A servomotor's rotor core is a stack of 72 equal sheets, 25.2 mm long in all. At 3,000 motors a year that makes 216,000 sheets.

What the sheet meets:
- A shaft of 17.05 mm, onto which the baked stack is pressed; the grip passes 3.82 N m.
- Ten arc magnets on the outside, inner radius 16.03 mm, each covering 30°. They are glued on and banded, and must be evenly spaced without a jig.
- The magnets' flux, which returns through the sheet from each pole to its neighbours.

The motor starts and stops all day, so low inertia is welcome. Top speed is 6,000 rpm.

At this number a progressive die pays, and 25.2 / 72 gives 0.35 mm sheet. M270-35A keeps eddy currents small as the stator's teeth pass by.

The disc is 32 mm across with a 17 mm bore, 0.05 mm under the shaft. Ten ribs stand out from the rim, 1.4 mm wide and 0.6 high. The magnets leave 6° between them, about 1.7 mm at that radius, so the ribs space them and save a jig.

Five 3 mm holes lie on a 24.5 mm circle. They take away 6% of the sheet's area, and each lies under the middle of a magnet, where the flux parts to both sides and the least of it runs round the core. In the die the same holes are the pilots. Bore and outline are then cut at one stroke, so they are true to each other and the magnets run true to the shaft.

The model, in CadQuery:

```python
"""Rotor lamination."""

import math
import cadquery as cq

SHEET = 0.35
POLES = 10
CORE_D, CORE_BORE, CORE_RIB, CORE_HOLE, CORE_HOLE_PCD = 32, 17, (1.4, 0.6), 3, 24.5


def polar(diameter, angle):
    return diameter / 2 * math.cos(math.radians(angle)), diameter / 2 * math.sin(math.radians(angle))


POLE_ANGLES = [360 * k / POLES for k in range(POLES)]
CORE_HOLES = [polar(CORE_HOLE_PCD, a) for a in POLE_ANGLES[::2]]

# ribs that space the magnets
ribs = (
    cq.Workplane("XY")
    .polarArray(CORE_D / 2, 180 / POLES, 360, POLES)
    .rect(2 * CORE_RIB[1], CORE_RIB[0])
    .extrude(SHEET)
    .edges("|Z")
    .fillet(0.3)
)

lamination = (
    cq.Workplane("XY")
    .circle(CORE_D / 2)
    .extrude(SHEET)
    .union(ribs)
    .faces(">Z")
    .workplane(origin=(0, 0, 0))
    .hole(CORE_BORE)
    .pushPoints(CORE_HOLES)
    .hole(CORE_HOLE)
)

result = lamination
```
